Around the nozzle of a bench pipette sits a sleeve that a spring throws 4 mm forward to knock off the used tip, and that the next tip's rim pushes back with up to 50 N, at most 0.6 mm past its cocked place. Measured forward from the housing's face, with the ejector cocked, the sleeve is carried by a socket with a flange at −8.0 mm, an 11.4 mm spigot and two opposite barbs 12.6 mm across at −4.8; it passes a 15.1 mm opening at 0 and clears an 8 mm buffer up to 8, a 7.6 mm guide up to 17.5 and a nozzle 5.2 mm across from 42.5, 5.0 at 53.8, 3.7 at 54.6 and 3.1 at 63.2. The tip's rim stands at 58.2, with a collar of 4.5 to 6 mm; users pull the sleeve off for service and wipe it with 70% ethanol or 10% bleach, and 20,000 a year are wanted.

The mouth decides whether every tip comes off. It must pass the nozzle, 3.7 mm at its thickest there, and still catch a 4.5 mm collar. A lip of 4.0 mm bore leaves at least 0.15 mm round the nozzle and overlaps the smallest collar by 0.25 mm all round.

The front face ends at 56.7 mm, 1.5 mm short of the tip. The sleeve is therefore already moving when it strikes, and 2.5 mm of its travel is left to push.

I mould it in polypropylene, which stands ethanol and bleach and bends without cracking. That matters at the rear, where a 12.0 mm bore must go oval over barbs 12.6 mm across before they drop into its groove. The rear is 14.4 mm outside, which leaves 0.35 mm in the housing's opening.

Ahead of that groove the bore narrows toward the mouth, so one long core draws out backwards. The groove itself is an undercut of 0.3 mm a side. The cavity must therefore open first, and a stripper ring then pushes the warm sleeve off the core; its rear stretches from 12.0 to 12.6 mm, or 5%, which warm polypropylene stands. The wall stays near 1.2 mm, and 50 N on the 28 mm² behind the lip gives 1.8 N/mm².

The model, in OpenSCAD:

```openscad
// Ejector sleeve.

$fn = 96;

SLEEVE_END = 56.7;
// a lip behind the mouth meets the tip's smallest collar, 4.5
SLEEVE_MOUTH = 5.4;
SLEEVE_BORE = 4;
SLEEVE_LIP = 1.4;

mouth = SLEEVE_MOUTH / 2;
bore = SLEEVE_BORE / 2;
curve_steps = 16;

// Points of a cubic Bezier curve, without its end point
function curve(a, b, c, d) = [
    for (i = [0 : curve_steps - 1])
        let (t = i / curve_steps, u = 1 - t)
            u * u * u * a + 3 * u * u * t * b + 3 * u * t * t * c + t * t * t * d
];

outside = concat(
    curve([7.1, 0], [6.8856, 2.1442], [6.4723, 4.0348], [6.2, 6]),
    curve([6.2, 6], [5.9298, 7.9502], [5.7985, 9.9740], [5.7, 12]),
    curve([5.7, 12], [5.4871, 16.3765], [5.4271, 20.7633], [5.3, 25]),
    curve([5.3, 25], [5.2146, 27.8479], [4.5854, 30.1521], [4.5, 33])
);

module sleeve() {
    rotate_extrude()
        polygon(concat(outside, [
            [4.5, 33], [4, SLEEVE_END - 0.3], [3.7, SLEEVE_END],
            [mouth, SLEEVE_END], [bore, SLEEVE_END - 0.3], [bore, SLEEVE_END - SLEEVE_LIP],
            [mouth, SLEEVE_END - SLEEVE_LIP - 0.6], [3.4, 32], [4.2, 24], [4.6, 11], [5.1, 5],
            [5.9, 0], [6, -3.6], [6.3, -4.6], [6.3, -4.95], [6, -5.3], [6.05, -8], [7.2, -8]
        ]));
}

sleeve();
```
